- Job: close the front corner of a foam wing tip over a navigation light, and let the light out.
- Datum: the wing's leading edge at the cover's inboard end.
- The wing's foam begins again 20.5 mm aft, where the tip is about 13 mm thick. A tongue of it reaches 3 mm forward into the cover, which is glued on.
- The leading edge curves back toward the tip: 0.8 mm aft at 14 mm outboard, 3.5 mm at 20.5 mm, 9 mm at 26 mm and 17 mm at 31 mm. The outside must follow the wing's surface.
- The light board is 16 × 20 × 0.8 mm, centred 11.5 mm outboard and 17.5 mm aft. It takes 0.2 A at 5 V. It lies in a pocket of the foam that is open below and runs on about 7 mm behind the cover.
- The wing tip can strike grass and gravel on landing.
- Sun, dew, flight up to 100 km/h.
- Quantity: 6,000 a year.

The cover has to pass light and take the first knock when a tip touches down. Polycarbonate does both, and injection moulding gives the double curve of the tip. I tint it smoked; the light still shows through.

The outside is the wing tip's own surface, cut off 20.5 mm behind the leading edge, so there is no step in the airflow. The wall is about 1.1 mm under the rear edge and grows toward the leading edge, which takes the knocks: to about 1.7 mm at the inboard end and about 2 mm where the edge curves back. The inside follows the same curves, and the foam's 3 mm tongue fits into the shell and supports its rear edge above. Below, the board's pocket cuts the tongue away, and about 16 mm of the edge, on the side that meets the ground, hangs free. Ahead of the tongue the shell stands alone.

The board gives off up to 5 × 0.2 = 1 W in a small corner that is otherwise open only below, behind the cover. Two slots, about 1.5 mm wide, therefore let air in through the leading edge, 9.5 and 18.5 mm from the inboard end; it leaves through the board's pocket.

The inner slot ends 2.6 mm behind the leading edge. At the outer slot that would hardly break through, since the wall there is about 2.3 mm deep at the slot's middle and 2.7 mm at its outboard side. The outer slot therefore ends 4 mm behind the leading edge, which opens it over its whole width.

The model, in build123d:

```python
"""Light cover left. x runs outboard, y aft and z up; the brief's datum lies at x = 561.5, y = 229, z = 0."""

import math
from bisect import bisect
from functools import cache
from build123d import *

WING_FOIL = [(0.01, 0.18, 0.38), (0.04, 0.39, 0.66), (0.1, 0.62, 0.86), (0.2, 0.86, 0.98), (0.35, 1, 0.95),
             (0.5, 0.95, 0.77), (0.68, 0.7, 0.5), (0.85, 0.35, 0.235), (1, 0, 0)]
TRAILING_EDGE = 1.6
LEADING_Y = 229
TIP_RIBS = [(560, 229, 322.3, 8.8, 5, 0, 0, TRAILING_EDGE), (568, 229.1, 321.2, 8.6, 4.9, 0, -0.1, 1.8), (575.5, 229.8, 320.7, 8.2, 4.7, 0, -0.1, 2.2),
            (582, 232.5, 321.3, 7.4, 4.4, 0.2, 0.6, 2.7), (587.7, 238, 323.3, 6.2, 4.1, 0.8, 2.4, 3.2), (592.4, 246, 326, 5, 3.7, 1.8, 4.8, 3.5),
            (596, 256, 328.3, 3.7, 3.1, 3.5, 7.2, 3.6), (598.8, 268, 330.2, 2.4, 2.2, 6.3, 9.2, 3.6), (601, 282, 332, 1, 1.2, 9.6, 10.6, 3.4)]
LAMP_X, LAMP_Y, LAMP_WALL = (561.5, 563), 249.5, 1.1
LAMP_VENTS = [(571, 2.6), (580, 4)]  # x, and how far behind the leading edge it ends: the wall is deeper where the edge curves back


def between(rows, at):
    """The row at a place, on smooth curves through the given rows that never overshoot them."""
    k = min(max(bisect([r[0] for r in rows], at) - 1, 0), len(rows) - 2)

    def rate(i, j):
        i = min(max(i, 0), len(rows) - 2)
        return (rows[i + 1][j] - rows[i][j]) / (rows[i + 1][0] - rows[i][0])

    def slope(i, j):
        p, q = rate(i - 1, j), rate(i, j)
        return 2 * p * q / (p + q) if p * q > 0 else 0

    a, b = rows[k], rows[k + 1]
    h = b[0] - a[0]
    t = (at - a[0]) / h
    return (at, *((1 + 2 * t) * (1 - t) ** 2 * a[j] + t * (1 - t) ** 2 * h * slope(k, j)
                  + t * t * (3 - 2 * t) * b[j] + t * t * (t - 1) * h * slope(k + 1, j) for j in range(1, len(a))))


def foil(place, lead, trail, height, depth, rise=0, end_rise=0, edge=TRAILING_EDGE, shape=WING_FOIL):
    """An aerofoil; place turns (y, height) into a point."""
    def point(share, off):
        return place(lead + (trail - lead) * share, rise + (end_rise - rise) * share + off)

    upper = [point(c, height * u + edge / 2 * c) for c, u, _ in shape]
    lower = [point(c, -depth * d - edge / 2 * c) for c, _, d in shape]
    steps = [c ** 0.5 for c, _, _ in shape]
    skin = Edge.make_spline([Vector(p) for p in upper[::-1] + [point(0, 0)] + lower],
                            parameters=[1 - s for s in steps[::-1]] + [1] + [1 + s for s in steps])
    return Wire([skin, Edge.make_line(lower[-1], upper[-1])])


def rib(x, *sizes):
    return foil(lambda y, z: (x, y, z), *sizes)


def prism(plane, points, amount, r=0, taper=0, both=False):
    with BuildPart() as block:
        with BuildSketch(plane) as outline:
            Polygon(*points, align=None)
            if r:
                fillet(outline.vertices(), r)
        extrude(amount=amount, dir=plane.z_dir, both=both)
        if taper:
            walls = [f for f in block.faces() if abs(f.normal_at().dot(plane.z_dir)) < 0.5]
            draft(walls, plane, math.copysign(taper, taper * amount))
    return block.part.solid()


def lens(solid, wall):
    """An aerofoil body less a skin above and below."""
    return (solid.moved(Pos(0, 0, -wall)) & solid.moved(Pos(0, 0, wall))).solid()


def lamp_corner(play=0):
    return prism(Plane.XY, [(LAMP_X[0] - play, LEADING_Y - 5), (610, LEADING_Y - 5), (610, LAMP_Y + play), (LAMP_X[1] - play, LAMP_Y + play)], 20, both=True)


@cache
def lamp_room(wall):
    body = Solid.make_loft([rib(x, *sizes) for x, *sizes in TIP_RIBS[:7]])
    return lens(body.moved(Pos(-wall, wall + 0.2, 0)), wall)


@cache
def make_lamp_cover_left():
    with BuildPart() as cover:
        add(Solid.make_loft([rib(*r) for r in TIP_RIBS]))
        add(lamp_corner(), mode=Mode.INTERSECT)
        add(lamp_room(LAMP_WALL), mode=Mode.SUBTRACT)
        for x, depth in LAMP_VENTS:
            add(lamp_vent(x, depth), mode=Mode.SUBTRACT)
    return cover.part


def lamp_vent(x, depth):
    lead = between(TIP_RIBS, x)[1]
    return prism(Plane.XY, [(x - 0.9, lead - 3), (x + 0.9, lead - 3), (x + 0.7, lead + depth), (x - 0.7, lead + depth)], 8, both=True)


result = make_lamp_cover_left()
```
